The sliding plate that carries a plotter's pen. Its weight rests on the paper with the pen's, and together with holder, guide rail and spring the total must stay between 1 and 2 N. Datum: a point on the centre line, 63 mm below the lift motor's shaft when the pen is up; u across, v up.

On the back, in an 8 mm gap: a guide rail with M3 threads at (0, 1) and (0, 26); a 4 mm steel pin at (0, 82), lifted with 2 N; an M2 spring screw at (12.5, 33).

On the front: the pen holder, 15 mm wide, on M3 screws at (11, 18.5) and (11, 2.5). It can be swung 25° about the upper one, its lower end toward −u.

The 5 mm motor shaft sticks through. It must stop the plate 2 mm above and 10.5 mm below the pen-up position. 2,000 a year.

The pen force sets the material. At 42 × 94 × 4 mm in aluminium the plate weighs about 40 g, or 0.4 N. In steel it would be 1.2 N and use up most of the 2 N alone.

The blank is laser-cut, with a slot 9 mm wide and 17.5 mm long for the shaft. The slot's ends lie 2 mm below and 10.5 mm above the shaft, so they are the stops and no extra piece is needed.

The swinging holder sweeps across the lower rail screw, so that one is countersunk, and the upper one is made the same. The holder's screws run in M3 threads in the plate, eight turns in 4 mm.

The pin is pressed from the back into a blind seat, 3.95 mm across and 2.8 mm deep, so the front stays closed there. The plate is anodised black.

The part in CadQuery (millimetres):

```python
"""Pen plate."""

import cadquery as cq

SUNK_M3 = 5.8  # countersink for ISO 7046 screws
M3 = 3.4
SHAFT_D = 5
PLATE_T, PLATE_HALF, PLATE_R = 4, 21, 3
LIFT_V = 63
RAIL_SCREWS_V = (1, 26)
SLIDE_V = (-5, 89)
LIFT, FLOAT, DROP, SHAFT_SLOT = 10, 2, 0.5, 9
CAM_D = 24
PIN_D = 4
FOLLOWER_BORE = 3.95
FOLLOWER_SEAT = 2.8
FOLLOWER_V = LIFT_V + LIFT / 2 + CAM_D / 2 + PIN_D / 2
SPRING_U = 12.5
SPRING_V = (-13, 33)
BRACKET_AT, BRACKET_SCREWS = (11, 18.5), 16  # upper screw of the pen holder, which lies on the plate's +u half, and the distance to the lower one
BRACKET_HOLES = [(BRACKET_AT[0], BRACKET_AT[1] - k * BRACKET_SCREWS) for k in (0, 1)]

low, high = LIFT_V - SHAFT_D / 2 - FLOAT, LIFT_V + SHAFT_D / 2 + LIFT + DROP  # the slot's ends stop on the motor's shaft

follower_seat = (
    cq.Workplane("XY")
    .center(0, FOLLOWER_V)
    .circle(FOLLOWER_BORE / 2)
    .extrude(FOLLOWER_SEAT)
)

plate = (
    cq.Workplane("XY")
    .center(0, sum(SLIDE_V) / 2)
    .rect(2 * PLATE_HALF, SLIDE_V[1] - SLIDE_V[0])
    .extrude(PLATE_T)
    .edges("|Z")
    .fillet(PLATE_R)
    .faces(">Z")
    .workplane(origin=(0, 0, 0))
    .pushPoints([(0, (low + high) / 2)])
    .slot2D(high - low, SHAFT_SLOT, 90)
    .cutThruAll()
    .pushPoints([(0, v) for v in RAIL_SCREWS_V])
    .cskHole(M3, SUNK_M3, 90)
    .pushPoints(BRACKET_HOLES)
    .hole(3)
    .pushPoints([(SPRING_U, SPRING_V[1])])
    .hole(2)
    .cut(follower_seat)
)

result = plate
```
